The part holds a paralysed thumb in a powered glove, from the web to the tip, on the palm side. Cloth on the thumb's back is already there, and this part is sewn to its side edges.

Sizes are measured along the thumb from the pocket's mouth, and down from the side-seam plane:
- At 6 mm the thumb is about 18 mm wide and reaches 15.5 mm down.
- At 15 mm: 16 mm wide, 15 mm down.
- At 30 mm: 11 mm wide, 12.5 mm down.
- The tip lies about 35 mm from the mouth.

The thumb lies on edge in the glove, so it is deeper than it is wide. Its end joint is inside the pocket and bends up to 50 degrees. When the glove opens the hand, the pocket's end presses on the thumb tip with up to 8.9 N. Skin contact, hand washing, 30,000 a year.

The thumb lies on edge, so a shallow fingertip pocket would not close round it. This one is deep: its outer face stands about 18 mm below the seams near the mouth, 17 mm at 15 mm along, and still nearly 15 mm at 30 mm, where the thumb has already narrowed. The depth shrinks more slowly than the width, as the thumb's own section does.

It is 37.5 mm long outside and covers the end joint. The thumb is thus held on both sides of the bend.

The material is 2 mm neoprene, which stretches and folds with the joint and is soft on the skin. It is die-cut flat, sewn round its rim and steamed on the hand last, which forms the deep closed end. That end spreads the 8.9 N over the thumb tip.

The model, in FreeCAD:

```python
"""Thumb pocket. X runs across the thumb, whose middle lies near X = 30, and Y toward its tip: the mouth is at Y = 107. The side seams lie on Z = 0, and the pocket hangs below them.

In the hand's own frame, u runs across toward the little finger and v toward the fingertips.
"""

import math
import FreeCAD as App
import Part
from FreeCAD import Vector

CLOTH = 2  # each domed piece is cut flat on a steel-rule die, sewn, and steamed on one hand last; it is drawn as it leaves the last
PALM = [(-10, 0, 28.5, 20), (10, -1.5, 31.5, 20), (30, -3.5, 34.5, 20), (48, -5, 37.5, 19), (64, -3, 45, 17), (80, -4, 49, 16), (92, -3, 46, 15), (104, 3, 38.5, 14), (140, 4, 36, 11)]
PALM_FULL, KNUCKLES, WEBS = 3.2, 100, 134  # fullness of its section; it falls from the knuckles to the webs
DIGIT_FULL, DIGIT_FADE, BLEND = 2.6, 25, 4  # fullness of a digit's section; its ridge runs out into the hand, and blends with its neighbours
RIDGES = {
    "Thumb": (-50, [(72, 28, 15, 14.5), (92, 29.5, 11.5, 15), (104, 30, 10.5, 14), (113, 30.5, 11, 13), (122, 29.5, 10, 11.5), (137, 29.5, 7.5, 7)]),
}
THUMB_SIDE = [(104, 1.3), (122, 1.5), (137, 2.1), (150, 2.1)]  # depth of the pocket, to the height of the back, along the thumb, which lies on edge in a deep pocket
THUMB_POCKET = (17, 44, 107, 146)  # across and along the thumb: it reaches past the thumb's joint, down to the web


def between(rows, s):
    """The sizes at s, on a smooth curve through rows (s, size, ...)."""
    k = min(max(sum(r[0] <= s for r in rows), 1), len(rows) - 1)
    before, a, b, after = rows[max(k - 2, 0)], rows[k - 1], rows[k], rows[min(k + 1, len(rows) - 1)]
    step = b[0] - a[0]
    t = min(max((s - a[0]) / step, 0), 1)
    beyond = min(max(s - a[0] - t * step, -10), 10)
    sizes = []
    for i in range(1, len(a)):
        p, q = (b[i] - before[i]) / (b[0] - before[0]), (after[i] - a[i]) / (after[0] - a[0])
        sizes.append(a[i] + t * t * (3 - 2 * t) * (b[i] - a[i]) + step * t * (1 - t) * ((1 - t) * p - t * q) + beyond * (q if t else p))
    return sizes


def turned(u, v, heading):
    """(u, v) as across and along a line of that heading."""
    c, s = math.cos(math.radians(heading)), math.sin(math.radians(heading))
    return u * c - v * s, u * s + v * c


def back(u, v):
    """How high the glove's back stands over the side seams: the hand, with the ridge of the thumb blended in."""
    centre, half, high = between(PALM, v)
    w = high * (1 - abs((u - centre) / half) ** PALM_FULL - (max(v - KNUCKLES, 0) / (WEBS - KNUCKLES)) ** PALM_FULL)
    heading, rows = RIDGES["Thumb"]
    across, along = turned(u, v, heading)
    centre, half, high = between(rows, along)
    past = max((along - rows[-1][0]) / rows[-1][2], (rows[0][0] - along) / DIGIT_FADE, 0)
    ridge = high * (1 - math.hypot((across - centre) / half, past) ** DIGIT_FULL)
    w = max(w, ridge) + max(BLEND - abs(w - ridge), 0) ** 2 / (4 * BLEND)
    return w if w > 0 else 12 * math.tanh(w / 12)


def over(height, u, v, gap):
    """The point that lies so far off the surface at (u, v)."""
    normal = Vector(height(u - 0.5, v) - height(u + 0.5, v), height(u, v - 0.5) - height(u, v + 0.5), 1).normalize()
    return Vector(u, v, height(u, v)) + normal * gap


def thumb_pocket(across, along):
    """The depth of the thumb's pocket, in the thumb's own frame."""
    return between(THUMB_SIDE, along)[0] * back(*turned(across, along, -RIDGES["Thumb"][0]))


def last(gap, margin=4):
    """The solid under the pocket's surface, a margin larger than the pocket."""
    u0, u1, v0, v1 = THUMB_POCKET
    step = 0.8  # it has tight creases
    across, along = (math.ceil((size + 2 * margin) / step) for size in (u1 - u0, v1 - v0))
    net = [[over(thumb_pocket, u0 - margin + i * step, v0 - margin + j * step, gap) for j in range(along + 1)] for i in range(across + 1)]
    surface = Part.BSplineSurface()
    surface.approximate(Points=net, DegMin=3, DegMax=3, Continuity=2, Tolerance=0.05, ParamType="ChordLength")
    return surface.toShape().extrude(Vector(0, 0, -50))


u0, u1, v0, v1 = THUMB_POCKET
cloth = Part.makeBox(u1 - u0, v1 - v0, 30, Vector(u0, v0, 0))
cloth = cloth.common(last(0))
cloth = cloth.cut(last(-CLOTH))

result = cloth.mirror(Vector(0, 0, 0), Vector(0, 0, 1))
Part.show(result)
```
